Electronics that give off about 30 W on a greenhouse robot need a lift-off cover that keeps out spray mist and lets the heat go, at up to 50 °C. The case below stands on a flat deck and is 190 mm long; its base is 276 mm wide with sides 56 mm high, and has M4 threads in each side at 50 mm before and behind the middle, 45 mm above the deck. Its two end panels are 272 mm wide above those sides and 210 mm high, and should seal against 3 mm foam strips squeezed to 2 mm. Filter mats of 119 x 85 x 8 mm are to be stuck inside, over whatever openings there are. Ten covers a year are wanted.

The end panels already close two sides, so the cover needs only a top and two flanks. It is one strip of 2 mm DC01 with two bends, and has no corners to weld.

Inside it measures 276 x 212 mm. It slides over the base, and leaves 2 mm round the end panels for the squeezed foam. The flanks end 1 mm above the deck, so the cover never rests on its edges there. Four 4.5 mm holes take the M4 screws.

For the heat, each flank has ten slots of 65 x 4 mm at a pitch of 11 mm, about 51 cm² in all. The field they fill leaves the mat a border of at least 8 mm to stick to. The lowest slot is at 80 mm, so the whole mat clears the base's 56 mm sides. Laser cutting makes the slots without a tool, and the outer edges are broken by 0.3 mm for handling.

The part in FreeCAD (millimetres):

```python
"""Control box cover."""

import FreeCAD as App
import Part
from FreeCAD import Vector

CLEAR = {3: 3.4, 4: 4.5, 5: 5.5, 6: 6.6, 8: 9, 10: 11, 12: 13.5}
EDGE_BREAK = 0.3  # large blanks that a hand meets go through the brush deburrer before they are folded; small pieces are tumbled
CASE_T = 2
CASE_TAB = 56
CONTROL_BOX = (190, 280, 214)
VENTS, VENT_PITCH, VENT_Z, VENT_X, VENT_W = 10, 11, 82, (-35, 30), 4
SIDES = (-1, 1)


def paired(points):
    """The points and their mirror images in the first coordinate."""
    return [(side * p[0], *p[1:]) for side in SIDES for p in points]


def rounded_block(length, width, bottom, top, r):
    """A block centred on the z axis, with its two long top edges rounded."""
    block = Part.makeBox(length, width, top - bottom, Vector(-length / 2, -width / 2, bottom))
    edges = [e for e in block.Edges
             if abs(e.CenterOfMass.x) < 1e-6 and abs(e.CenterOfMass.z - top) < 1e-6
             and abs(abs(e.CenterOfMass.y) - width / 2) < 1e-6]
    return block.makeFillet(r, edges)


def slot(x, z, length, width, depth):
    """A slot along x, cut to that depth each way from the XZ plane."""
    r = width / 2
    a, b = x - length / 2 + r, x + length / 2 - r
    y = -depth
    wire = Part.Wire([
        Part.LineSegment(Vector(a, y, z - r), Vector(b, y, z - r)).toShape(),
        Part.Arc(Vector(b, y, z - r), Vector(b + r, y, z), Vector(b, y, z + r)).toShape(),
        Part.LineSegment(Vector(b, y, z + r), Vector(a, y, z + r)).toShape(),
        Part.Arc(Vector(a, y, z + r), Vector(a - r, y, z), Vector(a, y, z - r)).toShape(),
    ])
    return Part.Face(wire).extrude(Vector(0, 2 * depth, 0))


COVER_SCREWS = paired([(50, CASE_TAB - 11)])  # (x, z) in each side of a case


def case_cover(size, hem):
    length, width, top = size
    outer = rounded_block(length, width, hem, top, 2 * CASE_T)
    inner = rounded_block(length, width - 2 * CASE_T, hem, top - CASE_T, CASE_T)
    screws = [Part.makeCylinder(CLEAR[4] / 2, 2 * width, Vector(x, -width, z), Vector(0, 1, 0))
              for x, z in COVER_SCREWS]
    return outer.cut(inner).cut(screws)


def break_edges(sheet, size, hem):
    """Chamfers the outline and the openings of the cover, but not its round holes, on both sides."""
    edges = []
    for e in sheet.Edges:
        through = abs(e.Length - CASE_T) < 1e-6  # runs through the thickness
        bend = abs(e.Length - CONTROL_BOX[0]) < 1e-6 and e.CenterOfMass.z > hem + 1e-3  # where a bend starts or ends
        if not (e.isClosed() or through or bend):
            edges.append(e)
    return sheet.makeChamfer(size, edges)


hem = 1
cover = case_cover(CONTROL_BOX, hem)
vents = [slot(sum(VENT_X) / 2, VENT_Z + k * VENT_PITCH, VENT_X[1] - VENT_X[0], VENT_W, CONTROL_BOX[1])
         for k in range(VENTS)]
cover = cover.cut(vents).Solids[0]
cover = break_edges(cover, EDGE_BREAK, hem)

result = cover
Part.show(result)
```
